Fingers and hoses must stay out of a pair of greased gears in a gripper's drive, and this part covers them from the front. Measure from the upper gear's axis and forward from the rear face of the lower gear's teeth. The tips are 78 mm across above and 150 mm below, with 108 mm between centres. Teeth reach 25 mm forward, the upper shaft's end 38.5 mm. The upper gear's teeth start 7 mm behind the datum, and the face of a fixed hub, 100 mm across, lies 10 mm behind it. A cylinder passes 53 mm to the right of the axis and comes down to 33 mm below it; a rocker's arms swing 8 mm behind the datum. A removable sheet guard lies 58 mm forward, and its floor, 234 mm below the axis, can carry the part. A fixed plate on that floor reaches 5 mm forward. The yearly total is 20.

For 20 a year a mould is out of the question, and folding sheet round two circles means welding. Sintered PA12 gives the whole shape in one piece, 3 mm thick.

The outline follows both gears with a 4 mm gap. That matters on the right: a plain box as wide as the lower gear would reach 82 mm and hit the cylinder, while the upper circle ends at 46 mm and misses it by 7.

The pan is 45 mm deep from the datum and open at the back. Its front wall clears the shaft's end by 3.5 mm, and its lower rim stops at the datum, 8 mm ahead of the swinging rocker. A rim that stopped there all round would leave the last 7 mm of the upper gear's teeth bare, in a 10 mm slot before the hub that lets in a fingertip or a hose. So the rim round the upper gear reaches 7 mm further back, down to where it meets the lower rim: the slot is 3 mm, and the rocker's arms pass 16 mm outside the rim. It can't go on below that, because the cover has to come off forward over the lower gear. There the slot stays 10 mm, and a finger put in from behind the lower gear can still touch the upper one's teeth. So before the gripper is used, an arc 7 mm thick must be screwed to the hub's face between the rim's two ends, 43 to 49 mm from the upper axis. It leaves a slot of 3 mm to the lower gear, and clears the upper gear's tips by 4 mm and the rocker's arms by 13.

A hollow leg, 60 by 36 mm, stands on the guard's floor with two rivet holes, 18 mm to each side. The cover so comes away with the guard, and both gears are open for greasing.

The part in FreeCAD (millimetres):

```python
"""Gear cover. A pan over both gears and their nip. Its hollow leg is riveted to the guard's floor.

The origin is on the upper gear's axis, at the datum. Here y points up and z forward, so BACK drills upward.
"""

import math

import FreeCAD as App
import Part
from FreeCAD import Vector

BACK = Vector(0, 1, 0)
SIDES = (-1, 1)
COLUMN_TUBE_H = 70
SKIN = 1.5
LUG_T = 12
COLUMN_Y = -150
COLUMN_FRONT = COLUMN_Y - COLUMN_TUBE_H / 2
FOOT_L = 226
FOOT_PLATE_T = 8
MODULE = 3
PINION_TEETH = 24
WHEEL_TEETH = 48
ROCKER_Z = -MODULE * (PINION_TEETH + WHEEL_TEETH) / 2
WHEEL_BOSS_L = 8
SHROUD_Y, SHROUD_D, SHROUD_T, SHROUD_GAP = COLUMN_FRONT - LUG_T - WHEEL_BOSS_L, 45, 3, 4  # the gears' cover
SHROUD_LEG, SHROUD_RIVET_X, SHROUD_RIVET_Y = (60, 36), 18, -229
SHROUD_REACH = 7  # the upper gear's teeth start this far behind the datum, and the rim round them too
GUARD_BOTTOM = -FOOT_L - FOOT_PLATE_T - SKIN
RIVET_HOLE = 4.1


def hole(at, along, d, depth):
    return Part.makeCylinder(d / 2, depth, at, along)


def gears_outline(margin):
    upper = MODULE * (PINION_TEETH + 2) / 2 + margin
    lower = MODULE * (WHEEL_TEETH + 2) / 2 + margin
    # the two circles cross at (-x, y) and (x, y)
    y = (ROCKER_Z**2 + upper**2 - lower**2) / (2 * ROCKER_Z)
    x = math.sqrt(upper**2 - y**2)
    left, right = Vector(-x, y, 0), Vector(x, y, 0)
    over = Part.Arc(right, Vector(0, upper, 0), left).toShape()
    under = Part.Arc(left, Vector(0, ROCKER_Z - lower, 0), right).toShape()
    return Part.Face(Part.Wire([over, under]))


(wide, deep), floor = SHROUD_LEG, GUARD_BOTTOM + SKIN
cover = Part.makeBox(wide, ROCKER_Z - floor, deep, Vector(-wide / 2, floor, SHROUD_D - deep))
cover = cover.cut(Part.makeBox(
    wide - 2 * SHROUD_T, ROCKER_Z - floor, deep,
    Vector(-wide / 2 + SHROUD_T, floor + SHROUD_T, SHROUD_D - SHROUD_T - deep),
))
cover = cover.fuse(gears_outline(SHROUD_GAP + SHROUD_T).extrude(Vector(0, 0, SHROUD_D)))
cover = cover.cut(gears_outline(SHROUD_GAP).extrude(Vector(0, 0, SHROUD_D - SHROUD_T)))

# the upper rim alone, open below so that the cover comes off over the lower gear
rim = Part.makeCylinder(
    MODULE * (PINION_TEETH + 2) / 2 + SHROUD_GAP + SHROUD_T, SHROUD_REACH, Vector(0, 0, -SHROUD_REACH)
)
rim.rotate(Vector(0, 0, 0), Vector(0, 0, 1), -90)  # the seam goes to the open side
rim = rim.cut(gears_outline(SHROUD_GAP).extrude(Vector(0, 0, -SHROUD_REACH)))
cover = cover.fuse(rim).removeSplitter()

for side in SIDES:
    at = Vector(side * SHROUD_RIVET_X, floor, SHROUD_Y - SHROUD_RIVET_Y)
    cover = cover.cut(hole(at, BACK, RIVET_HOLE + 0.1, SHROUD_T))

result = cover
Part.show(result)
```
